To balance a gimbal's tilt axis, a camcorder of up to 1 kg has to stand 24 mm above its mounting plate, on a 2 mm rubber pad over this block. With the plate's cross tube as datum, the camera's 1/4 inch screw passes up 24 mm ahead, and a 4 x 16 mm locating pin stands 38 mm ahead and enters the camera by 4 mm. Two M3 screws come up through the plate 26 mm behind, 12 mm either side of the centre line. A hard landing presses with 30 N. It works from -5 to 40 °C; 40 are needed a year.

The height is fixed at 22 mm, so weight is what I can choose. Milled from acetal the block weighs about 75 g; the same shape in aluminium would be about 140 g. At 30 N the stress is negligible. Acetal shrinks more in the cold, roughly 0.07 mm over 30 degrees, and the rubber pad takes that up.

The block is 40 x 80 mm, long enough to hold pin and rear screws. A 28 mm square window, already counted in that weight, saves 24 g and leaves 6 mm side walls.

The camera screw has a 7 mm clearance hole. The pin's hole is 3.9 mm, for a press fit, and 12 mm deep: 10 mm for the pin and 2 mm of run-out. The M3 holes are tapped 8 mm deep from below, and the underside is machined first.

The part in FreeCAD (millimetres):

```python
"""Camera riser. Lifts the camera until it balances the parts that hang below the tilt axis."""

import FreeCAD as App
import Part
from FreeCAD import Vector

M2, M3, M4, M8 = 2, 3, 4, 8
PITCH = {M2: 0.4, M3: 0.5, M4: 0.7, M8: 1.25}
TAP_DEPTH, TAP_RUN_OUT = 8, 2
RISER, RISER_Y, RISER_SCREWS = (40, 80, 22), 4, ((-12, -26), (12, -26))
RISER_WINDOW = (28, 28)
RISER_WINDOW_Y = -5
CAMERA_PAD_T = 2
TRIPOD_Y = 24
TRIPOD_FREE = 7
CAMERA_PIN, CAMERA_PIN_Y, CAMERA_PIN_OUT = (4, 16), TRIPOD_Y + 14, 4  # a camcorder's locating pin, 14 ahead of the tripod screw
CAMERA_PIN_SEAT = (CAMERA_PIN[0] - 0.1, CAMERA_PIN[1] - CAMERA_PIN_OUT - CAMERA_PAD_T)


def tap(mouths, d=M3, depth=TAP_DEPTH):
    """Blind tapped holes, each up from its mouth, with the tap drill's run-out."""
    holes = []
    for mouth in mouths:
        holes.append(Part.makeCylinder(d / 2, depth, mouth))
        holes.append(Part.makeCylinder((d - PITCH[d]) / 2, depth + TAP_RUN_OUT, mouth))
    return holes


def rounded_block(width, length, height, radius, y):
    """A block centred on (0, y), standing on z = 0, with its upright edges rounded."""
    block = Part.makeBox(width, length, height, Vector(-width / 2, y - length / 2, 0))
    upright = [e for e in block.Edges if e.BoundBox.ZLength > height / 2]
    return block.makeFillet(radius, upright)


riser = rounded_block(*RISER, 4, RISER_Y)
riser = riser.cut(rounded_block(*RISER_WINDOW, RISER[2], 5, RISER_WINDOW_Y))
riser = riser.cut(Part.makeCylinder(TRIPOD_FREE / 2, RISER[2], Vector(0, TRIPOD_Y, 0)))
riser = riser.cut(Part.makeCylinder(CAMERA_PIN_SEAT[0] / 2, CAMERA_PIN_SEAT[1] + TAP_RUN_OUT,
                                    Vector(0, CAMERA_PIN_Y, RISER[2]), Vector(0, 0, -1)))
for hole in tap([Vector(x, y, 0) for x, y in RISER_SCREWS]):
    riser = riser.cut(hole)

result = riser.removeSplitter()
Part.show(result)
```
